- Carries the air and signal outlets on the side of a robot's forearm, and holds the hose that leads on to the gripper.
- Forearm: a flat face 55 from its roll axis, with an opening 46 x 50 and four M3 threads 50 x 56 apart round the same centre, which lies 6 below the level of that axis.
- Valve block, behind the plate: 40 x 24 at its face and 70 deep, two M3 threads 33 apart, six ports within 23 x 15 that stand out through the plate.
- One signal socket and one air coupling, both M12, with nuts 18 across flats behind the plate.
- The hose is 16 thick, in a clip with an M5 hole. It must pass above a plug that stands 24 high.
- When the forearm rolls, the upper arm passes 117 from the roll axis.
- 1,500 a year.

Everything here mounts on one flat face, so one laser-cut sheet of 2 mm DC01 carries it, and a bent tab saves a separate hose bracket.

The plate is 58 x 64. The two M12 holes sit side by side, 22.5 apart, so that their nuts clear each other. The valve block lies below them, with a 24 x 16 window that leaves its ports 0.5 all round. All of it drops through the forearm's opening as one unit that is built up on the bench.

The tab rises from one edge with its hole 44 above the plate's underside. That lifts the hose over the plug. The tab ends at 50.5, about 114 from the roll axis at its outer corner, so it passes the upper arm. It is 14 wide at the foot and leans 15° along the forearm, which sets the direction in which the hose leaves.

The model, in FreeCAD:

```python
"""Outlet plate. Its underside lies on z = 0, the forearm's flat face, and z points away from the forearm.

x runs along the forearm, with 0 at the wrist centre; y points up, with 0 level with the roll axis.
"""

import math
import FreeCAD as App
import Part
from FreeCAD import Vector

CLEAR = {3: 3.4, 4: 4.5, 5: 5.5, 6: 6.6, 8: 9}
X, Y, Z = Vector(1, 0, 0), Vector(0, 1, 0), Vector(0, 0, 1)


class Tab:
    """A strip that is bent up square from the -y edge of a sheet. It has a hole for a P-clip, so high above the sheet's underside."""

    def __init__(self, x, y, wide, hole, lean=0):
        self.x = x
        self.y = y
        self.wide = wide
        self.hole = hole
        self.lean = lean  # toward -x

    def middle(self, height):
        return self.x - (height - SHEET - BEND) * math.tan(math.radians(self.lean))


def corners(u, v, du, dv):
    return [(u + a * du, v + b * dv) for a, b in ((1, 1), (-1, 1), (-1, -1), (1, -1))]


SHEET = 2
BEND, TAB_END = 2, 6.5  # inner radius of a bend in sheet; a tab ends this far beyond its hole
OUTLET_AT = (-188, -6)
OUTLET_SIZE = (58, 64)
OUTLET_HOLES = (50, 56)
OUTLET_SOCKET, OUTLET_DIRECT, VALVE_AT = (-199.5, 7), (-177, 7), (-186, -18)
VALVE_WINDOW, VALVE_HOLES = (24, 16), 33
OUTLET_TAB = Tab(-172, OUTLET_AT[1] - OUTLET_SIZE[1] / 2, 14, 44, 15)


def rounded_polygon(points):
    """A face through corners (u, v) or (u, v, radius)."""
    places = [Vector(c[0], c[1], 0) for c in points]
    bends = []
    for i, c in enumerate(points):
        p = places[i]
        if len(c) < 3:
            bends.append((p,))
            continue
        r = c[2]
        a = (places[i - 1] - p).normalize()
        b = (places[(i + 1) % len(places)] - p).normalize()
        half = a.getAngle(b) / 2
        run = r / math.tan(half)
        middle = p + (a + b).normalize() * (r / math.sin(half) - r)
        bends.append((p + a * run, middle, p + b * run))
    edges = []
    for i, bend in enumerate(bends):
        edges.append(Part.LineSegment(bends[i - 1][-1], bend[0]).toShape())
        if len(bend) > 1:
            edges.append(Part.Arc(*bend).toShape())
    return Part.Face(Part.Wire(edges))


def oblong(u0, u1, v0, v1, r):
    return [(u1, v1, r), (u0, v1, r), (u0, v0, r), (u1, v0, r)]


def tab_face(tab):
    """The straight part of a tab; y is the height above the sheet's underside."""
    half, foot, top = tab.wide / 2, SHEET + BEND, tab.hole + TAB_END
    face = rounded_polygon([(tab.middle(top) + half, top, 5), (tab.middle(top) - half, top, 5), (tab.x - half, foot), (tab.x + half, foot)])
    circle = Part.Circle(Vector(tab.middle(tab.hole), tab.hole, 0), Z, CLEAR[5] / 2)
    return face.cut(Part.Face(Part.Wire(circle.toShape()))).Faces[0]


def plate(outline, thick, holes=(), windows=(), tab=None):
    """A plate on z = 0. holes: (diameter, places); windows: outlines."""
    part = outline.extrude(Z * thick)
    for d, places in holes:
        for x, y in places:
            part = part.cut(Part.makeCylinder(d / 2, thick + 2, Vector(x, y, -1)))
    for window in windows:
        opening = rounded_polygon(window).translated(Vector(0, 0, -1))
        part = part.cut(opening.extrude(Z * (thick + 2)))
    if tab:
        x0, x1 = tab.x - tab.wide / 2, tab.x + tab.wide / 2
        section = Part.Face(Part.makePolygon([
            Vector(x0, tab.y, 0),
            Vector(x1, tab.y, 0),
            Vector(x1, tab.y, thick),
            Vector(x0, tab.y, thick),
            Vector(x0, tab.y, 0),
        ]))
        bend = section.revolve(Vector(0, tab.y, thick + BEND), Vector(-1, 0, 0), 90)
        upright = tab_face(tab).rotated(Vector(0, 0, 0), X, 90).translated(Vector(0, tab.y - BEND, 0))
        part = part.multiFuse([bend, upright.extrude(Y * -thick)]).removeSplitter()
    return part


def pane(u, v, size, r):
    return oblong(u - size[0] / 2, u + size[0] / 2, v - size[1] / 2, v + size[1] / 2, r)


outlet_places = corners(*OUTLET_AT, OUTLET_HOLES[0] / 2, OUTLET_HOLES[1] / 2)
valve_places = [(VALVE_AT[0] + s * VALVE_HOLES / 2, VALVE_AT[1]) for s in (1, -1)]
holes = [(CLEAR[3], outlet_places + valve_places), (12.3, [OUTLET_SOCKET, OUTLET_DIRECT])]

result = plate(rounded_polygon(pane(*OUTLET_AT, OUTLET_SIZE, 5)), SHEET, holes, windows=[pane(*VALVE_AT, VALVE_WINDOW, 2)], tab=OUTLET_TAB)
Part.show(result)
```
